- Shields the back of an oven's heated plate, and two temperature probes on it, from the draught of a fan-cooled heat sink.
- Datum: the plate's back face, at the centre of a square metal spacer; x sideways, y up, z away from the plate, in mm.
- Spacer: 46 x 46, standing on the plate.
- Opening round it in the oven's back: 90 along x, 120 along y.
- Heat sink: its flat base starts at z 32. It must press only on the cooling module that sits on the spacer.
- Probes on the plate: one 6 across and 4 high at (0, −45), one 16 across and 10 high at (0, 45). Their leads go off to the back.
- Four M4 screws run from plate to sink at x ±28, y ±24.
- The plate reaches an estimated 81 °C, in a room of 18 to 30 °C.
- 500 pieces a year.

Moving air on the plate's back would steal heat and make the probes read low. A block of foam fills the opening round the spacer: 89.5 x 119.5 mm outside, with a 46.5 mm square window, so it slips in with 0.25 mm to spare on every side.

It is 24 mm thick. The sink starts at 32 mm, so 8 mm stay free and the foam can't push the sink off its module. With the plate at 81 °C and 18 °C behind, about 0.0073 m² of foam leaks 0.04 x 0.0073 x 63/0.024 = 0.77 W.

Holes of 17 mm clear the larger probe by 0.5 mm all round and leave its leads a way out. The smaller probe and the four screws get the same size; the screw holes run into the window's corners.

The block is melamine foam, of a grade rated UL 94 V-0. It lies against the plate at 81 °C, where plain polyethylene foam softens and shrinks; melamine foam doesn't melt, and stands 150 °C for good.

Foam this thick bulges under a steel-rule die and comes out with hollow edges, and a laser would char it, so it is cut by water jet and dried before it is fitted.

The part in OpenSCAD (millimetres):

```openscad
// Spacer foam: melamine foam, UL 94 V-0, cut by water jet.

$fn = 96;

SINK = 80;
THICKNESS = 24;
CORNER = 2;
WINDOW = 46.5;
PROBE_PITCH = 90;
SINK_SCREWS = [56, 48];
HOLE = 17;

module rounded_rect(size, radius) {
    offset(r = radius)
        square([size[0] - 2 * radius, size[1] - 2 * radius], center = true);
}

linear_extrude(height = THICKNESS)
    difference() {
        rounded_rect([SINK + 9.5, SINK + 39.5], CORNER);
        rounded_rect([WINDOW, WINDOW], CORNER);

        for (y = [-1, 1] * PROBE_PITCH / 2)
            translate([0, y])
                circle(d = HOLE);

        // the holes round the sink screws open into the window's corners
        for (x = [-1, 1] * SINK_SCREWS[0] / 2, y = [-1, 1] * SINK_SCREWS[1] / 2)
            translate([x, y])
                circle(d = HOLE);
    }
```
